A spraying drone needs a container for 30 L of farm chemicals that drops in from above and comes out by hand for rinsing. It hangs on two rubber strips, 30 x 170 mm, centred 169.5 mm to each side of its middle; take their top as the datum. Below, it passes a lined opening of 290 x 224 mm with cut corners, and may reach 370 mm down. Above, folded arms, the canopy in front and the battery behind leave 400 mm across at the back and 420 mm at the middle, 230 mm front to back and 370 mm of height. From 150 mm up, the folded blades hang over the back corners and leave only 330 mm across at the back. Two M6 screws come up through the strips, 34 mm behind the middle, to hold it down. The filler takes an S100 x 8 canister cap, and the lowest part needs three M16 x 1.5 fittings, for outlet, level sensor and drain. The liquid weighs 300 N and sloshes. Volume: 600 a year.

For 600 large hollow bodies a year I rotomould HDPE: the chemicals don't attack it, and the mould is cheap beside a blow mould. The wall is 3 mm.

A shoulder of 396 x 224 mm rests on the strips at about 300 / (2 x 30 x 170) = 0.03 MPa. It is wider than the 330 mm between the folded blades, so the tank goes in and out with the arms unfolded. Below it a sump of 282 x 216 mm, with 4 mm to the opening all round, goes down 353 mm. Together they hold about 33 L, which leaves some air over 30.

The floor slopes inward and steps down 9 mm in the middle, so the last liquid collects at the fittings. A 3 mm wall is too thin for M16 threads, so there are three 22 mm holes for welded-in bosses, and two 14 mm holes in the shoulder for the M6 anchors. The neck leans 20 degrees and opens 80 mm wide. A hollow handle, 34 x 25 mm, is moulded on, with 47 mm under it for the fingers.

CAD program (CadQuery, mm):

```python
"""Tank. Drops through the frame, sits on its shoulder, and is screwed down there.

Z = 0 is the ground under the aircraft, and the top of the strips is Z = 671.5; X = Y = 0 is the tank's middle, and -Y is the front.
"""

import math
import cadquery as cq

ARM_Z = 638                                    # the plane of the aircraft's six arms, over the ground
PLATE_T, DECK_GAP = 2.5, 50
UPPER_Z = ARM_Z + DECK_GAP / 2
DECK_TOP = UPPER_Z + PLATE_T
TANK_Y = -12
RAIL_X = 169.5
KNOB_Y = 22
PAD_H = 6
TANK_WALL = 3
SHOULDER_X, SHOULDER_Y, SHOULDER_CORNER, SHOULDER_Z, EAVES_Z, TANK_TOP = 198, 112, 33, DECK_TOP + PAD_H, 814, 840
ROOF_X, ROOF_Y, GROOVE_W, GROOVE_DEPTH = 160, 62, 40, 3.5
SUMP_X, SUMP_Y, SUMP_CORNER, SUMP_Z, KEEL_X, KEEL_RISE = 141, 108, 26, 318, 79, 9
TANK_R, TANK_BLEND = 9, 3
NECK_AT, NECK_TILT, NECK_D, FILLER_D = (-159, 895), 20, 108, 80
NECK_THREAD_D, NECK_ROOT, NECK_PITCH, NECK_THREAD_L, NECK_START = 100, 96, 8, 26, -21  # S100 x 8, for a standard canister cap
HANDLE_PATH, HANDLE_T, HANDLE_W, WEB_Z = [(-90, 820), (-44, 900), (149, 900), (181, 800)], 25, 34, 868
OUTLET_AT, LEVEL_AT, DRAIN_AT = (-58, 28), (-24, -62), (-20, 78)
PORT_HOLE = 22
ANCHORS = [(s * RAIL_X, KNOB_Y - TANK_Y) for s in (-1, 1)]  # two knob screws draw the shoulder down on the strips
ANCHOR_HOLE = 14


def rounded_line(workplane, points):
    """An open line through corners (u, v) or (u, v, radius)."""
    line = workplane
    for i, (before, p, after) in enumerate(zip(points[-1:] + points[:-1], points, points[1:] + points[:1])):
        go = line.lineTo if i else line.moveTo
        if len(p) > 2 and p[2]:
            corner, radius = cq.Vector(p[0], p[1]), p[2]
            a = cq.Vector(p[0] - before[0], p[1] - before[1]).normalized()
            b = cq.Vector(after[0] - p[0], after[1] - p[1]).normalized()
            half = a.getAngle(b) / 2
            start = corner - a * (radius * math.tan(half))
            middle = corner + (b - a).normalized() * (radius / math.cos(half) - radius)
            end = corner + b * (radius * math.tan(half))
            line = go(start.x, start.y).threePointArc((middle.x, middle.y), (end.x, end.y))
        else:
            line = go(p[0], p[1])
    return line


def outline(workplane, points):
    """A closed wire from corners (u, v) or (u, v, radius)."""
    return rounded_line(workplane, points).close()


def level(z):
    return cq.Workplane("XY", origin=(0, 0, z))


def both_sides(half):
    """Corners of the right half, and their mirror images."""
    return half + [(-p[0], *p[1:]) for p in reversed(half)]


NECK = cq.Location(cq.Vector(NECK_AT[0], 0, NECK_AT[1]), cq.Vector(0, 1, 0), -NECK_TILT)  # on the rim of the filler, in the tank's frame


def octagon(x, y, corner, radius):
    return both_sides([(x - corner, -y, radius), (x, corner - y, radius), (x, y - corner, radius), (x - corner, y, radius)])


def inset(points, wall):
    """Corners of an anticlockwise outline moved in by wall, their radii following."""
    moved = []
    for before, p, after in zip(points[-1:] + points[:-1], points, points[1:] + points[:1]):
        a = cq.Vector(p[0] - before[0], p[1] - before[1]).normalized()
        b = cq.Vector(after[0] - p[0], after[1] - p[1]).normalized()
        shift = cq.Vector(-a.y - b.y, a.x + b.x) * (wall / (1 + a.dot(b)))
        radius = p[2] - math.copysign(wall, a.cross(b).z) if len(p) > 2 and p[2] else 0
        moved.append((p[0] + shift.x, p[1] + shift.y, radius))
    return moved


def sharp_edges(part, least=12):
    """Edges where two faces meet at more than a few degrees."""
    shape = part.val()
    sharp = []
    for edge in shape.Edges():
        middle = edge.positionAt(0.5)
        pair = [face.normalAt(middle) for face in edge.ancestors(shape, "Face").Faces()]
        if len(pair) == 2 and math.degrees(pair[0].getAngle(pair[1])) > least:
            sharp.append(edge)
    return sharp


def neck_turn(root, crest):
    """One turn of the cap's thread."""
    helix = cq.Wire.makeHelix(NECK_PITCH, NECK_PITCH, root)
    ridge = outline(cq.Workplane("XZ"), [(root, -1.9), (crest, -0.8), (crest, 0.8), (root, 1.9)])
    return ridge.sweep(helix, isFrenet=True).val()


def tank_body(wall=0):
    """The tank's outside, or with wall the room inside it."""
    x, y, c, g, big = SHOULDER_X, SHOULDER_Y, SHOULDER_CORNER, GROOVE_W / 2, TANK_R + 5
    front = [(g - 6, -y + GROOVE_DEPTH, 10), (g + 4, -y, big), (x - c, -y, big), (x, -y + c, big)]
    plan = both_sides(front + [(p[0], -p[1], p[2]) for p in reversed(front)])
    eaves = inset(octagon(x + 19, y + 25, c + 12, 30), wall * 2)
    ridge = inset(octagon(ROOF_X, ROOF_Y, 14, 16), wall * 2)
    roof = cq.Workplane(obj=cq.Solid.makeLoft([
        outline(level(EAVES_Z - 13), eaves).val(),
        outline(level(TANK_TOP), ridge).val(),
    ]))
    roof = roof.union(outline(level(EAVES_Z - 13), eaves).extrude(SHOULDER_Z + wall - EAVES_Z + 13))
    shoulder = outline(level(SHOULDER_Z - 10), inset(plan, wall)).extrude(TANK_TOP - SHOULDER_Z + 20).intersect(roof)
    if wall:
        shoulder = shoulder.cut(level(TANK_TOP - wall).box(3 * x, 3 * y, 50, centered=(True, True, False)))
    shoulder = shoulder.newObject(sharp_edges(shoulder)).fillet(TANK_R - wall)

    keel = both_sides([(KEEL_X, SUMP_Z, 16), (KEEL_X + 16, SUMP_Z + KEEL_RISE, 16), (2 * SUMP_X, SUMP_Z + 4 * KEEL_RISE), (2 * SUMP_X, TANK_TOP)])  # the floor falls to a step in the middle
    sump = (
        outline(level(SUMP_Z - 5), inset(octagon(SUMP_X, SUMP_Y, SUMP_CORNER, big), wall))
        .extrude(SHOULDER_Z - SUMP_Z + 25)
        .intersect(outline(cq.Workplane("XZ", origin=(0, 2 * SUMP_Y, 0)), inset(keel, wall)).extrude(4 * SUMP_Y))
    )
    sump = sump.newObject([e for e in sharp_edges(sump) if e.Center().z < SHOULDER_Z]).fillet(TANK_R - wall)

    (x0, z0), (x1, z1) = HANDLE_PATH[:2]
    path = rounded_line(cq.Workplane("XZ"), HANDLE_PATH[:1] + [(*p, 24) for p in HANDLE_PATH[1:-1]] + HANDLE_PATH[-1:]).wire().val()
    u, v = HANDLE_W / 2 - wall, HANDLE_T / 2 - wall
    handle = outline(
        cq.Workplane(cq.Plane(origin=(x0, 0, z0), xDir=(0, 1, 0), normal=(x1 - x0, 0, z1 - z0))),
        both_sides([(u, -v, TANK_R - wall), (u, v, TANK_R - wall)]),
    ).sweep(path, transition="transformed")

    # joins the handle to the neck
    crest = WEB_Z - wall
    web = (
        outline(
            cq.Workplane("XZ", origin=(0, HANDLE_W / 2 - wall, 0)),
            [(x0 - 30, z0), (x0, z0), (x0 + (x1 - x0) * (crest - z0) / (z1 - z0), crest), (x0 - 30, crest)],
        )
        .extrude(HANDLE_W - 2 * wall)
        .edges("|X and >Z")
        .fillet(TANK_R - wall)
    )

    base, top = NECK_D / 2 - wall, NECK_ROOT / 2 - wall
    neck = outline(
        cq.Workplane("XZ"),
        [(0, -110), (base - 30, -110), (base, -90), (base, -NECK_THREAD_L - 3 - wall / 2), (top, -NECK_THREAD_L - wall / 2), (top, -wall), (0, -wall)],
    ).revolve(360, (0, 0, 0), (0, 1, 0))

    body = shoulder.union(cq.Workplane().newObject([sump.val(), handle.val(), web.val(), neck.val().moved(NECK)]))
    body = body.newObject([e for e in sharp_edges(body) if e.BoundingBox().zmax < TANK_TOP + 1]).fillet(TANK_BLEND + wall)
    if not wall:
        turn = neck_turn(NECK_ROOT / 2 - 0.3, NECK_THREAD_D / 2)
        body = body.union(cq.Workplane().newObject(
            [turn.moved(NECK * cq.Location(cq.Vector(0, 0, NECK_START + k * NECK_PITCH))) for k in (0, 1)]
        ))
    return body


tank = (
    tank_body()
    .cut(tank_body(TANK_WALL))
    .cut(cq.Workplane(obj=cq.Workplane("XY").cylinder(4 * TANK_WALL, FILLER_D / 2).val().moved(NECK)))
    .cut(level(SUMP_Z - 2 * TANK_WALL).pushPoints([OUTLET_AT, LEVEL_AT, DRAIN_AT]).circle(PORT_HOLE / 2).extrude(4 * TANK_WALL))
    .cut(level(SHOULDER_Z - 2 * TANK_WALL).pushPoints(ANCHORS).circle(ANCHOR_HOLE / 2).extrude(4 * TANK_WALL))
)

result = tank
```
